- A draw-wire sensor on a forklift's mast needs a roof and a back wall over it. The wire leaves upward to the fork carriage.
- Measure from the lower rear corner of the mounting wall's outer face: u forward, v up, w outward.
- The wall is 210 wide, 317 high and 8 thick, behind w = 0. Its four corners are rounded to 5; the datum is where the edges would meet.
- The wire, 1 mm thick, rises at u = 194, w = 56. The sensor's outlet, 18 across, ends at v = 265.
- The adjoining sheet forms side and front: outer faces at w = 110 and u = 213, upper edge at v = 318, outer corner radius 4. The side starts at u = -1 and v = 0, and its upper rear corner is rounded to 6. The two are joined for good.
- The wire must never touch the box.
- Indoors, dusty, with knocks but no working load.
- Yearly need: 200.

The wire decides the roof. A 30 mm hole centred on it leaves 14.5 mm all round, so vibration can't bring it against an edge.

Roof and back are one piece of 2 mm DC01, laser-cut and bent once. The bend has an outer radius of 8, which gives the box a soft upper edge at the rear. The edges of roof and back are broken, because hands reach them.

The roof lies on the adjoining sheet's upper edge at v = 318 and reaches out to its outer faces. Its front outer corner is rounded to 4 like the bend below it, so the weld follows one continuous edge. Towards the mast, the sheet runs 7 mm past the wall's outer face and covers the joint.

The back has two slots of 18 x 6 mm.

The model, in build123d:

```python
"""Box top. The top and the back.

Drawn in the truck's axes: x forward, y to the left, z up. From the brief's datum, u = x - 1194, v = z - 280 and w = -476 - y.
"""

import math
from build123d import *

FAR = (-3000, 3000)
BOX_X, BOX_Y, BOX_Z, BOX_T, WIRE_AT, WIRE_HOLE = (1191, 1407), (-586, -468), (280, 600), 2, (1388, -532), 30
BOX_SLOTS = [(-540, 573), (-540, 450)]
BOX_BEND = 8
EX, EY, EZ = Vector(1, 0, 0), Vector(0, 1, 0), Vector(0, 0, 1)
AXES = {"x": EX, "y": EY, "z": EZ}
CUT, KEEP = Mode.SUBTRACT, Mode.INTERSECT


def sin(a):
    return math.sin(math.radians(a))


def tan(a):
    return math.tan(math.radians(a))


def about(middle, size):
    return middle - size / 2, middle + size / 2


def spot(axis, level, place):
    """The point at a level along an axis; place is (y, z), (x, z) or (x, y)."""
    u, v = place[:2]
    return Vector({"x": (level, u, v), "y": (u, level, v), "z": (u, v, level)}[axis])


def rounded_edges(points, radii, closed=True):
    """Lines through the points, with an arc at each corner that has a radius."""
    runs = []
    for k, (p, r) in enumerate(zip(points, radii)):
        if not r:
            runs.append([p])
            continue
        a, b = (points[k - 1] - p).normalized(), (points[(k + 1) % len(points)] - p).normalized()
        half = a.get_angle(b) / 2
        runs.append([p + a * (r / tan(half)), p + (a + b).normalized() * (r / sin(half) - r), p + b * (r / tan(half))])
    edges = []
    for run, following in zip(runs, runs[1:] + runs[:closed]):
        if len(run) == 3:
            edges.append(Edge.make_three_point_arc(*run))
        if (following[0] - run[-1]).length > 1e-6:
            edges.append(Edge.make_line(run[-1], following[0]))
    return edges


def sketch(axis, level, corners):
    """A face from corners (u, v) or (u, v, radius)."""
    return Face(Wire(rounded_edges([spot(axis, level, c) for c in corners], [c[2] if len(c) > 2 else 0 for c in corners])))


def rectangle(u, v, r=0):
    return [(u[0], v[0], r), (u[1], v[0], r), (u[1], v[1], r), (u[0], v[1], r)]


def prism(axis, span, corners, mode=Mode.ADD):
    extrude(sketch(axis, span[0], corners), span[1] - span[0], dir=AXES[axis], mode=mode)


def rounds(axis, span, d, places=((0, 0),), mode=Mode.ADD):
    low, high = sorted(span)
    add([Solid.make_cylinder(d / 2, high - low, Plane(spot(axis, low, p), z_dir=AXES[axis])) for p in places], mode=mode)


def holes(axis, span, d, places=((0, 0),)):
    rounds(axis, span, d, places, CUT)


def shifted(path, by):
    """An open path moved to its left; its radii follow."""
    points = [Vector(c[:2]) for c in path]
    ways = [(b - a).normalized() for a, b in zip(points, points[1:])]
    out = []
    for c, p, a, b in zip(path, points, ways[:1] + ways, ways + ways[-1:]):
        q = p + EZ.cross(a + b) * (by / (1 + a.dot(b)))
        out.append((q.X, q.Y, c[2] - math.copysign(1, a.cross(b).Z) * by if len(c) > 2 and c[2] else 0))
    return out


def bent(path, t):
    """The section of a sheet that lies to the left of a path; the path's radii are those of its own face."""
    return list(path) + shifted(path, t)[::-1]


with BuildPart() as p:
    prism("y", (BOX_Y[0], BOX_Y[1] - 1), bent([(BOX_X[1], BOX_Z[1]), (BOX_X[0], BOX_Z[1], BOX_BEND), (BOX_X[0], BOX_Z[0])], BOX_T))
    prism("z", FAR, [(1100, 0), (1100, BOX_Y[0]), (BOX_X[1], BOX_Y[0], 2 * BOX_T), (BOX_X[1], 0)], KEEP)
    holes("z", FAR, WIRE_HOLE, [WIRE_AT])
    for y, z in BOX_SLOTS:
        prism("x", FAR, rectangle(about(y, 18), about(z, 6), 3), CUT)

result = p.part
```
